A cable chain, 60 mm wide and 38 mm high, needs a bed along the rear face of a robot's beam for its lower run. Measure from the leftmost of four M5 threads in that face, which repeat every 220 mm to the right. Left and right are as seen from the beam's front. The chain's underside lies 36 mm below these threads and its middle 78 mm behind the face. Its fixed end takes two M5 screws from below, at 46 and 61 mm; its first hinge is at 94 mm. From there the lower run reaches up to about 625 mm to the right, and the chain can bridge a short stretch itself. Chain and lines weigh a few kilograms and roll at up to 1 m/s. Indoors, 300 a year.

A light load on a long bed suits folded sheet: one 2 mm blank of 5052, which bends without cracking, laser cut with all its holes and folded twice into a channel.

The back leg is 48 mm high and reaches past the beam's threads, which lie 38 mm above the tray's underside. The floor is 116 mm wide. The chain's outer side runs 108 mm from the beam, so the 20 mm rim stands 6 mm clear of it and keeps it from wandering off. The rim also stiffens the free edge between the screws.

At 700 mm long the tray supports all but the last 40 mm or so of the longest run, which the chain bridges. Two clearance holes in the floor take the screws of the chain's fixed end.

CAD program (FreeCAD, mm):

```python
"""Chain tray (origin: left end, under its floor, on the beam's rear face; x to the right, y to the back, z up).

The beam's leftmost thread is at x = 20, z = 38. TRAY_X and Z_CHAIN_AT count from the middle of the beam's top."""

import FreeCAD as App
import Part
from FreeCAD import Vector

FRONT = Vector(0, -1, 0)
UP = Vector(0, 0, 1)
CLEARANCE = {3: 3.4, 4: 4.5, 5: 5.5, 6: 6.6, 8: 9, 10: 11, 12: 13.5}


def clear(m, at, along, depth):
    return Part.makeCylinder(CLEARANCE[m] / 2, depth + 1, at - along * 0.5, along)


BEAM_W = 160
TRAY_X, TRAY_L, TRAY_W, TRAY_T, TRAY_BACK, TRAY_RIM = 20, 700, 116, 2, 48, 20

Z_CHAIN_END, Z_CHAIN_SCREW = 55, 5
Z_CHAIN_AT = (134, 158, -48)


def chain_screws(end, screw):
    """Distances from the hinge of an end piece to its two screws."""
    return (end - 2 * screw - 12, end - screw - 2)


TRAY_HOLES = [clear(5, Vector(x, TRAY_T, TRAY_BACK - 10), FRONT, TRAY_T) for x in (20, 240, 460, 680)]
TRAY_CHAIN = [
    clear(5, Vector(Z_CHAIN_AT[0] - TRAY_X - x, Z_CHAIN_AT[1] - BEAM_W / 2, 0), UP, TRAY_T)
    for x in chain_screws(Z_CHAIN_END, Z_CHAIN_SCREW)
]


def round_bends(shape, r, *corners):
    """Rounds the edges along x that run through the corners (y, z)."""
    middles = [Vector(TRAY_L / 2, y, z) for y, z in corners]
    edges = [e for e in shape.Edges if any((e.CenterOfMass - m).Length < 0.001 for m in middles)]
    return shape.makeFillet(r, edges)


section = [
    (0, TRAY_BACK),
    (0, 0),
    (TRAY_W, 0),
    (TRAY_W, TRAY_RIM),
    (TRAY_W - TRAY_T, TRAY_RIM),
    (TRAY_W - TRAY_T, TRAY_T),
    (TRAY_T, TRAY_T),
    (TRAY_T, TRAY_BACK),
]
points = [Vector(0, y, z) for y, z in section]
tray = Part.Face(Part.makePolygon(points + points[:1])).extrude(Vector(TRAY_L, 0, 0))
tray = round_bends(tray, 2 * TRAY_T, (0, 0), (TRAY_W, 0))
tray = round_bends(tray, TRAY_T, (TRAY_T, TRAY_T), (TRAY_W - TRAY_T, TRAY_T))
tray = tray.cut([*TRAY_HOLES, *TRAY_CHAIN])

result = tray
Part.show(result)
```
